Fitters reach the sliding pads and rope ends inside a boom through round 90 mm holes in its top face, and each hole needs a lid that keeps out rain and falling paint. Two M6 threads lie on the boom's long centre line, 72 before and behind the middle of the hole. The top face is 280 wide and flat but for its long edges, which are rounded by 20. At one of the holes, plates on both sides of the boom rise above it. The lid carries no load beyond a careless boot, and is opened a few times a year. The yearly need is 24.

Nothing loads this part, so the aim is a lid that is cheap, sheds water and comes off with one key. I laser cut it from 3 mm S235 and leave it flat; a boot over a 90 mm hole won't dent that.

It measures 170 along the boom and 140 across. The length follows from the threads: 144 between the screws plus 13 beyond each. Across, it laps the hole by 25 on each side, so water running over the top face has a long way to creep. At 140 wide it also leaves 70 to each edge of the face, room for fingers beside the rising plates.

Two 6.6 holes pass the M6 screws. More screws would only slow the fitter. The corners are rounded by 20, so that they neither catch hoses and sleeves nor shed their paint early.

CAD program (build123d, mm):

```python
"""Hand hole cover."""

from math import radians, sin, tan
from build123d import *

def grid(pitch_x, pitch_y, x=0, y=0, columns=2, rows=2):
    return [(x + pitch_x * (i - (columns - 1) / 2), y + pitch_y * (j - (rows - 1) / 2)) for i in range(columns) for j in range(rows)]


def rect(x0, x1, y0, y1, radius=0):
    return [(x0, y0, radius), (x1, y0, radius), (x1, y1, radius), (x0, y1, radius)]


def outline(points):
    """The face inside the corners (x, y), or (x, y, radius) where a corner is rounded."""
    corners = []
    for before, here, after in zip(points[-1:] + points[:-1], points, points[1:] + points[:1]):
        p, radius = Vector(here[:2]), here[2] if len(here) > 2 else 0
        u, v = (Vector(before[:2]) - p).normalized(), (Vector(after[:2]) - p).normalized()
        half = radians(u.get_angle(v)) / 2
        corners.append([p + u * radius / tan(half), p + (u + v).normalized() * (radius / sin(half) - radius), p + v * radius / tan(half)] if radius else [p])
    edges = []
    for corner, following in zip(corners, corners[1:] + corners[:1]):
        if len(corner) == 3:
            edges.append(Edge.make_three_point_arc(*corner))
        if (following[0] - corner[-1]).length > 1e-6:
            edges.append(Edge.make_line(corner[-1], following[0]))
    return Face(Wire(edges))


HAND_HOLE_COVER_T, HAND_HOLE_COVER_OUTLINE = 3, rect(-85, 85, -70, 70, 20)
HAND_HOLE_COVER_SCREW_D, HAND_HOLE_COVER_SCREW_HOLES = 6.6, grid(144, 0, rows=1)

with BuildPart() as part:
    with BuildSketch():
        add(outline(HAND_HOLE_COVER_OUTLINE))
        with Locations(*HAND_HOLE_COVER_SCREW_HOLES):
            Circle(HAND_HOLE_COVER_SCREW_D / 2, mode=Mode.SUBTRACT)
    extrude(amount=HAND_HOLE_COVER_T)

result = part.part
```
